Two of a small drone's four rotors turn clockwise, seen from above. Each has two of these blades, hinged so that they fold and give way when they hit something.
- The pivot is a post, 3.2 to 3.3 mm across, 8.5 mm from the rotor's axis. The blade has a gap of 3.2 mm between two flat faces, 7.4 mm wide with round ends.
- It swings freely, 99° to each side, and spin alone must straighten it.
- The neighbouring rotor's axis is 148 mm away, with a blade circle of the same size.
- Two blades lift 0.56 N at 5,500 rpm, and 0.93 N at 7,200 rpm.
- It will strike walls and grass.
- It is also sold as a spare; count on 400,000 a year for new drones.

More diameter saves power, so the blade reaches 72 mm from the axis. That leaves about 3 mm between neighbouring circles. PA6 bends and survives strikes that would chip a harder plastic, and moulding gives the twisted shape directly.

The eye is 7 mm across and 3 mm thick, with 0.1 mm of play at each face. Its bore of 3.46 mm turns loosely on the post, so spin can pull the blade straight. Two pockets in the root keep its wall even.

The blade is about 18 mm wide near the root and 10 mm near the tip. Its angle falls from 20° to 13° because the tip meets the air faster. The middle thins from about 1.5 to 0.9 mm, which keeps mass away from the tip. At about 1.2 g centred 34 mm out, the pull on the post at 7,200 rpm (754 rad/s) is 0.0012 × 0.034 × 754² = 23.2 N.

The other two rotors turn the other way and take this blade's mirror image, which has the same eye, so an unmarked spare could go on the wrong rotor. There it would push down, and the drone would tip over as it takes off. The blade therefore has a letter B on its upper face, 3 mm high and raised 0.2 mm, 14 mm from the pivot, where it clears the faces that hold the eye. The designer of the mirror image is asked for an A of the same size in the same place. The eye still fits either rotor, so whoever fits a spare has to match its letter to the rotor's other blade or, if both are broken, to the rotor diagonally across.

The model, in build123d:

```python
"""Blade B, from the middle of its pivot's bore: x points to the tip, y to the leading edge and z down in flight."""

import math
from functools import cache
from build123d import *

EYE_D, EYE_THICK, BLADE_POST = 7, 3, 3.2
BLADE_PLAN = [(2.5, -3.2, 0), (11, -7.6, 16), (60.5, -5.3, 4.5), (63.5, 0.5, 10), (63.5, 4.9, 0.6), (14.5, 10.8, 7), (2.5, 3.2, 0)]  # of blade A, the mirror image, from its pivot; there +y trails
BLADE_ROWS = [(0, -5, 5, 6, 1.7), (6, -7.2, 7.6, 15, 1.6), (14, -9, 12, 20, 1.5), (26, -8.6, 11.4, 19, 1.3), (38, -8, 9.9, 17, 1.15), (51, -7.4, 8.2, 15, 1.0), (65, -6.8, 6.5, 13, 0.9)]  # x, from, to, pitch angle, thickness
CAMBER = 0.006
LETTER_X, LETTER_HIGH = 14, 0.2  # the letter's middle, and how far it stands out


def tan(degrees):
    return math.tan(math.radians(degrees))


def outline(corners, inset=0.0, z=0.0):
    """The lines and arcs through rounded corners, moved inward by inset."""
    points = [Vector(x, y, z) for x, y, _ in corners]
    way = math.copysign(1, sum(a.cross(b).Z for a, b in zip(points, points[1:] + points[:1])))
    turns = []
    for k, (_, _, radius) in enumerate(corners):
        a, b = (points[k] - points[k - 1]).normalized(), (points[(k + 1) % len(points)] - points[k]).normalized()
        corner = points[k] + Vector(0, 0, way).cross(a + b) * (inset / (1 + a.dot(b)))
        turn = way * a.cross(b).Z / (1 + a.dot(b))
        run = abs(turn) * max(radius - math.copysign(1, turn) * inset, 0.3) if radius else 0
        turns.append((corner - a * run, a, corner + b * run))
    edges = []
    for (start, heading, end), (following, _, _) in zip(turns, turns[1:] + turns[:1]):
        if (end - start).length > 1e-6:
            edges.append(Edge.make_tangent_arc(start, heading, end))
        if (following - end).length > 1e-6:
            edges.append(Edge.make_line(end, following))
    return edges


def wall_between(a, b):
    """The flat or conical face between two edges of outlines that lie one over the other."""
    if a.geom_type == GeomType.LINE:
        return Face(Wire.make_polygon([a @ 0, a @ 1, b @ 1, b @ 0]))
    if math.dist(tuple(a.arc_center)[:2], tuple(b.arc_center)[:2]) > 1e-6:
        return Face.make_surface_from_curves(a, b)
    return Face.revolve(Edge.make_line(a @ 0, b @ 0), math.degrees(a.length / a.radius), Axis(a.arc_center, (a @ 0 - a.arc_center).cross(a % 0)))


def drafted(corners, levels, plane=Plane.XY):
    """A solid through an outline at levels (height, inset)."""
    rims = [outline(corners, inset, z) for z, inset in levels]
    walls = [wall_between(a, b) for lower, upper in zip(rims, rims[1:]) for a, b in zip(lower, upper)]
    return Solid(Shell([Face(Wire(rims[0])), *walls, Face(Wire(rims[-1]))])).transform_shape(plane.reverse_transform)


def camber_line(row, y):
    """Height of the blade's mean line at y, in one of its rows."""
    return y * tan(row[3]) + CAMBER * y * y


def blade_section(row):
    x, y0, y1, _, thick = row
    faces = [[(x, y, camber_line(row, y) + side * t / 2) for y, t in ((y0, 0.65), ((y0 + y1) / 2, thick), (y1, 0.55))] for side in (1, -1)]
    return Wire([Edge.make_three_point_arc(*faces[0]), Edge.make_line(faces[0][2], faces[1][2]), Edge.make_three_point_arc(*faces[1][::-1]), Edge.make_line(faces[1][0], faces[0][0])])


@cache
def make_blade_a():
    with BuildPart() as blade:
        add(Solid.make_loft([blade_section(row) for row in BLADE_ROWS]))
        add(drafted(BLADE_PLAN, [(-6, 0), (8, 0)]), mode=Mode.INTERSECT)
        with BuildSketch():
            with Locations((2.2, 0)):
                SlotCenterToCenter(4.4, EYE_D)
        extrude(amount=EYE_THICK / 2, both=True)
        Hole(BLADE_POST / 2 + 0.13)
        with BuildSketch(Plane.XY.offset(EYE_THICK / 2)):  # two pockets in the root
            with Locations((4.4, 0)):
                Circle(2.6)
                Rectangle(6, 0.9, mode=Mode.SUBTRACT)
            Circle(EYE_D / 2, mode=Mode.SUBTRACT)
        extrude(amount=-1.3, mode=Mode.SUBTRACT)
    return blade.part


def letter_b(blade):
    """A letter B, 3 high, that follows the blade's upper face and stands out of it."""
    with BuildPart() as letter:
        with BuildSketch(Plane((LETTER_X, 0, 0))):
            Polygon((-1, -1.5), (0.6, -1.5), (1, -1.1), (1, -0.2), (0.8, 0), (1, 0.2), (1, 1.1), (0.6, 1.5), (-1, 1.5), align=None)
            with GridLocations(1, 1.25, 1, 2):
                Rectangle(1, 0.75, mode=Mode.SUBTRACT)
        extrude(amount=4, both=True)
        add(Pos(0, 0, -LETTER_HIGH) * blade, mode=Mode.INTERSECT)
    return letter.part


@cache
def make_blade_b():
    with BuildPart() as blade:
        add(mirror(make_blade_a(), about=Plane.XZ, mode=Mode.PRIVATE))
        add(letter_b(blade.part))  # shows its hand, since blade A fits the same post
    return blade.part


result = make_blade_b()
```
